The base of a cleaning station is open underneath; this part closes it and is the floor of the dust channel inside. From the floor at the tower's front face, on the centreline (y to the back), the opening is 364 mm wide from y -64 to 7.2 and 389.8 mm from there to y 262.8; the base's ribs and channel walls end 4 mm up. The channel is 44 mm wide, runs from (0, 54) to (28, 228) and sees 0.2 bar of suction. Bosses for 2.9 mm screws end 6 mm up at (±50, -28), (±145, -28), (±70, 254) and (±148, 240). A foot 5.6 mm across reaches the floor at (-40, 100), and the ramp's snap tongues reach back to y -41. Rubber hose elbows stand on the part, and warm water may drip on it. We need 100,000 a year.

Suction pulls the plate up against the channel's walls with about 0.02 x 9,270 = 185 N, so it needs stiffness more than strong screws. I mould it in PP-GF30, which stands warm water. It is 3 mm thick; across the 44 mm channel it bends by less than 0.1 mm. Its underside stays 1 mm off the floor.

A rim 2 mm high and 43.7 mm wide plugs into the channel with 0.15 mm a side, which locates the plate and lengthens the leak path. Round pads rise 2 mm to meet the eight bosses. Under them the screw heads sink into 6.6 mm pockets 3 mm deep, so that none touches the floor. The front edge stops at y -38, 3 mm clear of the ramp's tongues. A 6 mm hole lets the foot through.

The plate's two inner corners, at (±181.5, 8), are rounded by only 0.5 mm, and so clear the base's corners at (±182, 7.2) by nearly 0.5 mm, as the sides do. Rounded by 2 mm like the rest, they would clear by less than 0.1 mm; mouldings this wide vary by more, and the plate would jam there.

The model, in CadQuery:

```python
"""Sole plate. It closes the base from below, and is the floor of the dust channel."""

import math
import cadquery as cq

DRAFT = 0.6  # degrees, on the pads and the screw pockets; the plate's edge, the rim and the through holes have none
SIDES = (1, -1)
CLEAR = {2.2: 2.5, 2.9: 3.3, 3.5: 4}


def both(*spots):
    """Each spot, and its mirror image across x = 0."""
    return [(s * x, *rest) for x, *rest in spots for s in SIDES]


def posts(d, spots, z0, z1):
    """Round bosses or cored holes, d across at z0."""
    tip = d / 2 - (z1 - z0) * math.tan(math.radians(DRAFT))
    return cq.Workplane(origin=(0, 0, z0)).pushPoints(spots).eachpoint(cq.Solid.makeCone(d / 2, tip, z1 - z0))


DEPTH = 270
INNER_WALL = 3
BAY_W = 390
RAMP_W = 370
BASE_SPRUE = (-40, 100)
RISER = (28, 228)
DUCT, DUCT_W, SOLE_Z = ((0, 54), RISER), 44, 4
SOLE_SCREWS = both((50, -28), (145, -28)), both((70, 254), (148, 240))  # in front of the tower, and near its back

screws, narrow, wide, step = SOLE_SCREWS[0] + SOLE_SCREWS[1], RAMP_W / 2 - INNER_WALL - 0.5, BAY_W / 2 - 0.8, 8
half = [(narrow, -38), (narrow, step), (wide, step), (wide, DEPTH - step)]

plate = (
    cq.Workplane("XY", origin=(0, 0, SOLE_Z - INNER_WALL))
    .polyline(half + [(-x, y) for x, y in half[::-1]])
    .close()
    .extrude(INNER_WALL)
)
# the two inner corners, which must clear the base's
plate = (
    plate.edges("|Z")
    .filter(lambda e: abs(e.Center().y - step) < 0.1 and abs(e.Center().x) < narrow + 0.1)
    .fillet(0.5)
)
plate = (
    plate.edges("|Z")
    .filter(lambda e: e.Center().y < -37 or abs(e.Center().x) > wide - 0.1)
    .fillet(2)
)

(x0, y0), (x1, y1) = DUCT
length, angle = math.dist(*DUCT), math.degrees(math.atan2(y1 - y0, x1 - x0))
rim = (
    cq.Workplane("XY", origin=((x0 + x1) / 2, (y0 + y1) / 2, SOLE_Z))
    .slot2D(length + DUCT_W - 0.3, DUCT_W - 0.3, angle)
    .slot2D(length + DUCT_W - 4.3, DUCT_W - 4.3, angle)
    .extrude(2)
)

result = (
    plate.union(posts(10, screws, SOLE_Z, SOLE_Z + 2))
    .union(rim)
    .cut(posts(6.6, screws, SOLE_Z - INNER_WALL, SOLE_Z))
    .cut(cq.Workplane("XY").pushPoints(screws).circle(CLEAR[2.9] / 2).extrude(SOLE_Z + 2))
    .cut(cq.Workplane("XY").pushPoints([BASE_SPRUE]).circle(6 / 2).extrude(SOLE_Z))
)
```
